- Carries the track of a sliding table out past the side of a steel cabinet; two side by side.
- Datum: the cabinet's top edge on that side.
- The track's two side plates are to be welded to the bracket's ends. Their facing surfaces are 360.6 mm outside the datum and 112.6 mm inside it, over the cabinet's top.
- The roller channels rest 42 mm above the cabinet's top. The table's runners pass 48 mm above it.
- Worst load, with the table run right out and loaded: 1,200 N down at the outer end of one bracket.
- Hosed daily.
- Yearly need: 400.

This is a cantilever of 360 mm, so its depth should grow toward the cabinet. The lower edge slopes from a 34 mm deep tip to a root that runs 105 mm down the cabinet's side. The bracket also lies along the cabinet's top, so the welds hold it on two faces at right angles.

In 9.53 mm mild steel plate the stress peaks about 100 mm from the tip, where the plate is 68 mm deep: 6 x 1,200 x 102/(9.53 x 68²) = 17 MPa. That is low, but the table needs a track that does not sag.

The upper edge is straight and 42 mm above the cabinet, so the channels rest on it and the runners clear it by 6 mm. A flat plate needs only laser cutting and no bends. It is welded to the frame and powder coated with it.

The part in CadQuery (millimetres):

```python
"""Track bracket."""

import cadquery as cq

T_BODY = 3.42
T_HEAVY = 9.53
CAB_TOP = 770
BLADE_Y = 145
SLIDING_Y = (-390, BLADE_Y - 3)
TRACK_Y = sum(SLIDING_Y) / 2
TRACK_HALF = 240
CHANNEL_Z = 812
TRACK_IN = TRACK_HALF - T_BODY

outer, inner, top = TRACK_Y - TRACK_IN, TRACK_Y + TRACK_IN, CHANNEL_Z - CAB_TOP
plate = (
    cq.Workplane("YZ")
    .polyline([(outer, top), (outer, 8), (-20, -105), (0, -105), (0, 0), (inner, 0), (inner, top)])
    .close()
    .extrude(T_HEAVY)
)

result = plate
```
